Design a servo's output gear and shaft, with z up from its underside: it turns ±90 degrees, delivers 0.33 N m, and takes 33 N sideways at its tip (z 13.45) and 50 N downward. An 11-tooth steel pinion (module 0.4, 25 degrees, shift +0.3) drives it 30:11 at 8.2 mm centres up to z 3.65, and carries an 11.75 mm wheel from there to z 5.15; a 4 x 7 x 2 mm bearing enters from below, a 6 x 10 x 2.5 mm one slides over the top to z 5.7, and horns with 25 teeth, 5.9 mm across and 3.5 mm deep, fix with an M2.5 screw. From below come a potentiometer's split 2 mm shaft, with flats 1.5 mm apart, ending at z 4.55, and a 1.2 mm stop pin at radius 4.5 mm, opposite the pinion at mid-travel; 200,000 a year.

Wheel, shaft and spline in one piece leave no joint to slip. Brass C360 turns, hobs and broaches cleanly. The pinion pushes with 0.33 N m / 6 mm = 55 N, and over 3.3 mm of face that is about 135 MPa at the tooth root. Hard stalls will bed the flanks in; I accept that.

The neighbouring wheel forces a 4.2 mm waist, 0.2 mm clear of its teeth. With the socket inside, torsion there is about 24 MPa. Above it, a 6.6 mm collar stops the upper bearing, whose 6 mm bore clears the 5.9 mm spline. A 5 mm neck below the spline gives the broaches room to run out.

The lower bearing sits in a pocket in the underside. Above that, a 1.47 mm wide socket pinches the potentiometer's blade, so the feedback has no play. The stop pin's blind hole leaves only 0.28 mm under the tooth roots, but those teeth never reach the pinion.

The part in FreeCAD (millimetres):

```python
"""Output gear. Wheel, shaft and spline in one; z = 0 is its underside."""

import math

import FreeCAD as App
import Part
from FreeCAD import Vector

FAST_STAGE = (0.3, 10, 38, 0.42, 20)
LAST_STAGE = (0.4, 11, 30, 0.3, 25)  # coarse, stout teeth for the brass output wheel
STAGES = [FAST_STAGE] * 3 + [LAST_STAGE]
BACKLASH = (0.055, 0.04, 0.03, 0.025)  # taken off the wheels' teeth: most in the fast stages, which must not run tight on moulded centres; with the play of the gears before this one on their pins, it is under 1 degree at the output
WHEELS = [(m, z2, -shift, thinning, angle) for (m, _, z2, shift, angle), thinning in zip(STAGES, BACKLASH)]
EDGE = 0.1
TIP_Z, SPLINE_D, SPLINE_L, SPLINE_EDGE = 32.9, 5.9, 4.3, 0.5  # mates with 25-tooth, 5.9 mm servo horns
SPLINE_TEETH, SPLINE_ROOT_D, SPLINE_VEE = 25, 5.3, 90.0
HORN_SCREW_D, HORN_TAP_D, HORN_SINK_D = 2.5, 2.05, 2.7
HORN_THREAD_L, HORN_DRILL_L = 5.0, 6.5
OUTPUT_Z, OUTPUT_T, COLLAR_D, NECK_D, NECK_L = 19.45, 3.3, 6.6, 5.0, 0.7
LEAD_L = 0.2  # the taper that starts the upper bearing
WAIST_D, WAIST_L = 4.2, 2.15  # room for the wheel that the pinion carries
RING_RELIEF = 0.2  # keeps a shoulder off the bearing's other ring
SOCKET_D, SOCKET_W, SOCKET_Z, SOCKET_PILOT_D = 2.15, 1.47, 24.2, 1.45  # it pinches the potentiometer's split blade, so the feedback has no play
SOCKET_SINK_D = 2.3  # leads the blade in
STOP_R = 4.5
STOP_PIN_D = 1.2
STOP_PIN_IN = 2.5
UPPER_BEARING, UPPER_BEARING_Z = (6.0, 10.0, 2.5), 25.15
LOWER_BEARING = (4.0, 7.0, 2.0)
POCKET_TIGHT = 0.01


def polygon(points):
    return Part.Face(Part.makePolygon(points + points[:1]))


def tip_d(module, teeth, shift, *_):
    return module * (teeth + 2 + 2 * shift)


def toothed(module, teeth, shift, thinning, pressure_angle):
    """The outline of an involute spur gear, 2.25 modules deep, with a tooth on +x."""
    alpha = math.radians(pressure_angle)
    tip = tip_d(module, teeth, shift) / 2
    root, base = tip - 2.25 * module, module * teeth / 2 * math.cos(alpha)
    involute = lambda a: math.tan(a) - a
    half = lambda r: (math.pi / 2 + 2 * shift * math.tan(alpha) - thinning / module) / teeth + involute(alpha) - involute(math.acos(min(base / r, 1)))
    polar = lambda r, a: Vector(r * math.cos(a), r * math.sin(a), 0)
    start = max(root, base) if base - root > 0.02 else root
    flank = [start + share * (tip - start) for share in (0, 0.12, 0.35, 0.65, 1)]
    edges = []
    for k in range(teeth):
        a, pitch = 2 * math.pi * k / teeth, 2 * math.pi / teeth
        rising, falling = Part.BSplineCurve(), Part.BSplineCurve()
        rising.interpolate([polar(r, a - half(r)) for r in flank])
        falling.interpolate([polar(r, a + half(r)) for r in reversed(flank)])
        if start > root:
            edges.append(Part.makeLine(polar(root, a - half(root)), polar(start, a - half(start))))
        edges.append(rising.toShape())
        edges.append(Part.Arc(polar(tip, a - half(tip)), polar(tip, a), polar(tip, a + half(tip))).toShape())
        edges.append(falling.toShape())
        if start > root:
            edges.append(Part.makeLine(polar(start, a + half(start)), polar(root, a + half(root))))
        edges.append(Part.Arc(polar(root, a + half(root)), polar(root, a + pitch / 2), polar(root, a + pitch - half(root))).toShape())
    return Part.Face(Part.Wire(edges))


def socket_corners():
    """The keyed socket in the output gear: two flats, with the round ends as short chords."""
    half = [Vector(SOCKET_D / 2 * math.cos(a), SOCKET_D / 2 * math.sin(a), 0) for a in (k / 4 * math.asin(SOCKET_W / SOCKET_D) for k in range(-4, 5, 2))]
    return half + [Vector(-p.x, -p.y, 0) for p in half]


height, journal_z = TIP_Z - OUTPUT_Z, UPPER_BEARING_Z - OUTPUT_Z
spline_z = height - SPLINE_L
pocket_d, pocket_h = LOWER_BEARING[1] - POCKET_TIGHT, LOWER_BEARING[2]

# Shaft
journal, neck_z = UPPER_BEARING[0] / 2, spline_z - NECK_L
collar_z = OUTPUT_T + WAIST_L
profile = [(0, 0), (WAIST_D / 2, 0), (WAIST_D / 2, collar_z), (COLLAR_D / 2, collar_z), (COLLAR_D / 2, journal_z), (journal, journal_z),
           (journal, neck_z - LEAD_L), (SPLINE_D / 2, neck_z), (NECK_D / 2, neck_z), (NECK_D / 2, spline_z), (SPLINE_D / 2, spline_z),
           (SPLINE_D / 2, height - SPLINE_EDGE), (SPLINE_D / 2 - SPLINE_EDGE, height), (0, height)]
gear = polygon([Vector(x, 0, z) for x, z in profile]).revolve(Vector(0, 0, 0), Vector(0, 0, 1), 360)

# Spline
flare = 0.4 * math.tan(math.radians(SPLINE_VEE / 2))
vee = polygon([
    Vector(SPLINE_ROOT_D / 2, 0, spline_z),
    Vector(SPLINE_ROOT_D / 2 + 0.4, -flare, spline_z),
    Vector(SPLINE_ROOT_D / 2 + 0.4, flare, spline_z),
]).extrude(Vector(0, 0, SPLINE_L))
for k in range(SPLINE_TEETH):
    gear = gear.cut(vee.rotated(Vector(0, 0, 0), Vector(0, 0, 1), 360 * k / SPLINE_TEETH))

# Wheel
gear = gear.fuse(toothed(*WHEELS[3]).extrude(Vector(0, 0, OUTPUT_T))).removeSplitter()

# Bearing pocket, and the socket for the potentiometer's blade
gear = gear.cut(Part.makeCylinder(pocket_d / 2, pocket_h))
gear = gear.cut(Part.makeCone(pocket_d / 2 + EDGE, pocket_d / 2 - EDGE, 2 * EDGE))
gear = gear.cut(Part.makeCylinder(LOWER_BEARING[1] / 2 - 0.6, pocket_h + RING_RELIEF))
gear = gear.cut(polygon(socket_corners()).extrude(Vector(0, 0, SOCKET_Z - OUTPUT_Z)))
gear = gear.cut(Part.makeCylinder(SOCKET_PILOT_D / 2, height))
gear = gear.cut(Part.makeCone(SOCKET_SINK_D / 2, 0, SOCKET_SINK_D / 2, Vector(0, 0, pocket_h + RING_RELIEF)))

# Horn screw hole, M2.5
gear = gear.cut(Part.makeCylinder(HORN_SCREW_D / 2, HORN_THREAD_L, Vector(0, 0, height - HORN_THREAD_L)))
gear = gear.cut(Part.makeCylinder(HORN_TAP_D / 2, HORN_DRILL_L, Vector(0, 0, height - HORN_DRILL_L)))
gear = gear.cut(Part.makeCone(HORN_SINK_D / 2 - 0.3, HORN_SINK_D / 2, 0.3, Vector(0, 0, height - 0.3)))

gear = gear.cut(Part.makeCylinder(STOP_PIN_D / 2, STOP_PIN_IN, Vector(STOP_R, 0, 0)))

result = gear.removeSplitter()
Part.show(result)
```
